In the side-brush drive of a robot vacuum, this is the middle of three reductions. It takes the motion from the gear before it and passes it on, slower, to the brush shaft. Datum: its fixed steel pin, Ø2 mm; z from the boss below it.

- Room between the bosses: 6.5 mm
- Driving pinion: nylon, 12 teeth, module 0.5, profile shift +0.3, axis 13 mm away, teeth from z −0.45 to 3.15; the wheel below it ends at z −0.45
- Driven gear: nylon, 40 teeth, module 0.5, shift −0.3, axis 13 mm away on the other side, z 3.35 to 6.55; its journal, Ø5 mm, runs on down past the wheel to z −3.45
- Peak torque on the driven gear 0.1 N m; it turns at 200 rpm
- Greased once for life
- 300,000 a year

Both centre distances are 13 mm, which at module 0.5 means 52 teeth in each mesh. So the part needs a wheel of 40 teeth and a pinion of 12, and I mould the two as one piece, which needs no joint to carry the torque.

Both neighbours are nylon, so this gear is acetal; unlike plastics wear each other less. The pinion is the weak end. It pushes with 0.1 N m / 10 mm = 10 N over 3 mm of shared face, about 22 MPa at the tooth root at the peak. A shift of +0.3 keeps its 12 teeth from being undercut, and the wheel has −0.3 to match. That also brings the wheel's tips in to 10.35 mm from the pin, so they pass the driven gear's journal, 13 − 2.5 = 10.5 mm away, with 0.15 mm to spare; unshifted they would touch it.

The wheel is 2.6 mm wide and the whole gear 6.2 mm high, which leaves 0.3 mm of float between the bosses. The bore of 2.1 mm turns freely on the pin. The teeth are thinned for 0.08 mm of backlash in each mesh.

CAD program (build123d, mm):

```python
"""Second brush gear."""

import math
from build123d import *

DRAFT = 0.6  # degrees
MODULE, SHIFT, BACKLASH = 0.5, 0.3, 0.08
PINION_TEETH = 12
BRUSH_TEETH = 40
GEAR_STEP = 3.2
GEAR_FACE = 2.6


def polar(r, degrees):
    return r * math.cos(math.radians(degrees)), r * math.sin(math.radians(degrees))


def discs(d, spots=((0, 0),)):
    with BuildSketch() as s:
        with Locations(*spots):
            Circle(d / 2)
    return s.sketch


def prism(sketch, z0, z1, draft=DRAFT, on=Plane.XY, r=0):
    """The sketch, extruded from z0 to z1 along the plane's normal; it narrows by the draft toward z1, where r rounds its edge."""
    with BuildPart() as form:
        extrude(sketch, amount=abs(z1 - z0), dir=(0, 0, 1), taper=draft)
        if r:
            fillet(form.edges().group_by(Axis.Z)[-1], r)
    return on.offset(z0).location * (form.part if z1 > z0 else form.part.mirror(Plane.XY))


def rise(sketch, z0, z1, draft=DRAFT, on=Plane.XY, r=0):
    add(prism(sketch, z0, z1, draft, on, r))


def pocket(sketch, z0, z1, draft=DRAFT, on=Plane.XY, r=0):
    add(prism(sketch, z0, z1, draft, on, r), mode=Mode.SUBTRACT)


def holes(d, spots, z0, z1, on=Plane.XY):
    pocket(discs(d, spots), z0, z1, 0, on)


ORIGIN = [(0, 0)]


def teeth(count, shift, gap_first, module=MODULE):
    """Involute teeth of 20 degrees; along +x lies a gap or a tooth."""
    pitch_r, angle = module * count / 2, math.radians(20)
    base, tip, root = pitch_r * math.cos(angle), pitch_r + module * (1 + shift), pitch_r - module * (1.25 - shift)
    involute = lambda a: math.tan(a) - a
    thick = module * (math.pi / 2 + 2 * shift * math.tan(angle)) - BACKLASH / 2
    half = lambda r: math.degrees(thick / 2 / pitch_r + involute(angle) - involute(math.acos(min(base / r, 1))))
    start, step = max(base, root + 0.1), 360 / count
    radii = start, (start + tip) / 2, tip
    edges = []
    for k in range(count):
        mid = step * (k + gap_first / 2)
        up, down = ([polar(r, mid + way * half(r)) for r in radii] for way in (-1, 1))
        feet = polar(root, mid - half(start)), polar(root, mid + half(start)), polar(root, mid + step - half(start))
        edges += [Edge.make_line(feet[0], up[0]), Edge.make_three_point_arc(*up), Edge.make_line(up[2], down[2]), Edge.make_three_point_arc(*down[::-1]), Edge.make_line(down[0], feet[1]), Edge.make_line(*feet[1:])]
    return Face(Wire(edges))


count = BRUSH_TEETH

with BuildPart() as p:
    rise(teeth(count, -SHIFT, True), 0, GEAR_FACE, 0)
    rise(teeth(PINION_TEETH, SHIFT, False), GEAR_FACE, GEAR_STEP + GEAR_FACE + 0.4, 0)
    holes(2.1, ORIGIN, 0, 2 * GEAR_STEP)

result = p.part
```
